Design the left ear of a toy puppy, 100,000 a year. It stands at the seam between the face and the rear head shell, and is fitted without screws or glue.

- Datum: the ear's root on the head's surface, 23.3 mm left of the middle, where the surface faces outwards at 50° from upright. y runs backwards from the seam.
- Head's outside at the seam: (x / 31)^2.15 + (z / 34)^2.15 = 1 in mm, with x from the middle and z upwards from the head's widest level, which is 23.7 mm below the root.
- Rear shell: 1.5 mm thick, with a notch 13.92 mm wide along the surface, from y 0 to 3 mm. The ear must stay in it by itself until the face shell closes the notch.
- Inside both shells there is room for an anchor 20 mm wide and 5 mm deep, from y −3 to 6 mm.
- A child pulls it outwards with 70 N.
- The toy falls 0.9 m, often onto its ears, and must not hurt a hand.
- Look: upright, rounded, hollow in front; up to 25 mm above the root and 15 mm outboard of it.

A stiff ear would take the whole fall on its tip, so this one is soft TPE that folds aside. It is injection moulded in a two-plate tool.

The root is a tab 14.3 mm wide and 2.8 mm thick. It is 0.38 mm wider than the notch, so that the rear shell pinches it while the head is being closed. A soft TPE moulding of this width varies by about ±0.15 mm, so the pinch is 0.23 to 0.53 mm. With a 14 mm tab it would be only 0.08 mm: some tabs would be 0.07 mm narrower than the notch, and those ears could drop out. A 70 N pull gives 70 / (14.3 × 2.8) = 1.7 MPa in the tab.

Under the shells the tab widens into a foot 19 mm wide that reaches from y −2.6 to 5.6 mm. It overhangs the tab by 2.35 mm at each end and 2.7 mm to front and rear, so both shells hold it against the pull. Its top follows the inside of the head.

The ear has a rounded rim about 7 mm thick round a panel of 2.9 mm. That gives the hollow front and keeps the ear upright, while the panel can still bend. Its lower edge follows the head's outside, so no gap shows.

The model, in CadQuery:

```python
"""Left ear, as it stands on the head: x runs left from the head's middle, y backwards from the seam and z upwards. The ear's root is at x 23.3, y 0, z 50.2."""

import math
import cadquery as cq

WALL = 1.5  # head and torso
DRAFT = 1
HEAD_MIDDLE, HEAD_WIDTH, HEAD_HEIGHT, HEAD_POWER = 26.5, 31, 34, 2.15  # z of its fullest point, reach to the side and up from there, power of its profile
EAR_OUTLINE = [(10, 53), (15, 59), (20.5, 64.8), (25, 69), (29.3, 70.7), (32.8, 68.8), (34.9, 63), (35.9, 55), (35.4, 47.5), (33.3, 40.5), (29, 35), (21, 33), (11, 42)]
EAR_HOLLOW = [(15.5, 51), (18.5, 55.5), (22.5, 60.2), (25.7, 63.3), (28.2, 64.3), (30, 63), (30.7, 59.8), (30.5, 55), (29.6, 50), (28.3, 45), (26, 41), (22, 40), (16, 45)]
EAR_RIM, EAR_WIDEST = 5, 1.5
EAR_SECTION = [(EAR_RIM, 2.9), (3.4, 3.6), (1.6, 3.4), (0, EAR_WIDEST), (0.6, -1.7), (2, -3.5), (3.6, -2.4), (EAR_RIM, 0)]  # in from the outline, y
EAR_ROOT, EAR_ANGLE = (23.3, 50.2), 50
EAR_TAB, EAR_TAB_Y, EAR_FOOT, EAR_FOOT_Y, EAR_FOOT_DEPTH = 14.3, (0.1, 2.9), 19, (-2.6, 5.6), 5  # the tab is 0.38 wider than its notch, which pinches it


def reach(turn, power):
    return (abs(math.cos(turn)) ** power + abs(math.sin(turn)) ** power) ** (-1 / power)


def loop(points):
    edge = cq.Edge.makeSpline([cq.Vector(*p) for p in points], periodic=True, parameters=list(range(len(points) + 1)))
    return cq.Wire.assembleEdges([edge])


def loft(wires, ruled=False):
    return cq.Workplane(obj=cq.Solid.makeLoft(wires, ruled))


def ear_place(y):
    """A workplane at the ear's root, facing forwards, with its y axis out along the ear."""
    return cq.Workplane("XZ", origin=(EAR_ROOT[0], y, EAR_ROOT[1])).transformed(rotate=(0, 0, -EAR_ANGLE))


def crown_outline(y, gap):
    """The head's outline at its seam, drawn a gap larger."""
    turns = [math.tau * (k / 32 - 1 / 4) for k in range(32)]
    return loop([((HEAD_WIDTH + gap) * math.cos(t) * reach(t, HEAD_POWER), y, HEAD_MIDDLE + (HEAD_HEIGHT + gap) * math.sin(t) * reach(t, HEAD_POWER)) for t in turns])


def make_left_ear():
    """Soft, so that it folds aside in a fall or under a hand."""
    section = cq.Edge.makeSpline([cq.Vector(*p) for p in EAR_SECTION])
    rings = [section.positionAt(k / 22) for k in range(23)]
    front, back = EAR_FOOT_Y

    # it hooks under both shells
    foot = (
        ear_place(EAR_WIDEST)
        .center(0, -EAR_FOOT_DEPTH / 2)
        .rect(EAR_FOOT, EAR_FOOT_DEPTH)
        .extrude(back - EAR_WIDEST, both=True, taper=2 * DRAFT)
        .intersect(loft([crown_outline(y, -WALL - gap) for y, gap in ((front - 0.1, 0.35), (EAR_WIDEST, 0.2), (back + 0.1, 1.1))], ruled=True))
    )

    # the root, trapped between the head's shells
    bottom, top = 1 - EAR_FOOT_DEPTH, 0.6
    tab = (
        ear_place(EAR_TAB_Y[1])
        .center(0, (bottom + top) / 2)
        .rect(EAR_TAB, top - bottom)
        .extrude(EAR_TAB_Y[1] - EAR_TAB_Y[0])
    )

    ear = loft([loop([(a + (c - a) * r.x / EAR_RIM, r.y, b + (d - b) * r.x / EAR_RIM) for (a, b), (c, d) in zip(EAR_OUTLINE, EAR_HOLLOW)]) for r in rings])
    crown = loft([crown_outline(EAR_WIDEST - 7, 0.15), crown_outline(EAR_WIDEST, 0.05), crown_outline(EAR_WIDEST + 7, 0.15)], ruled=True)
    return ear.cut(crown).union(tab).union(foot)


result = make_left_ear()
```
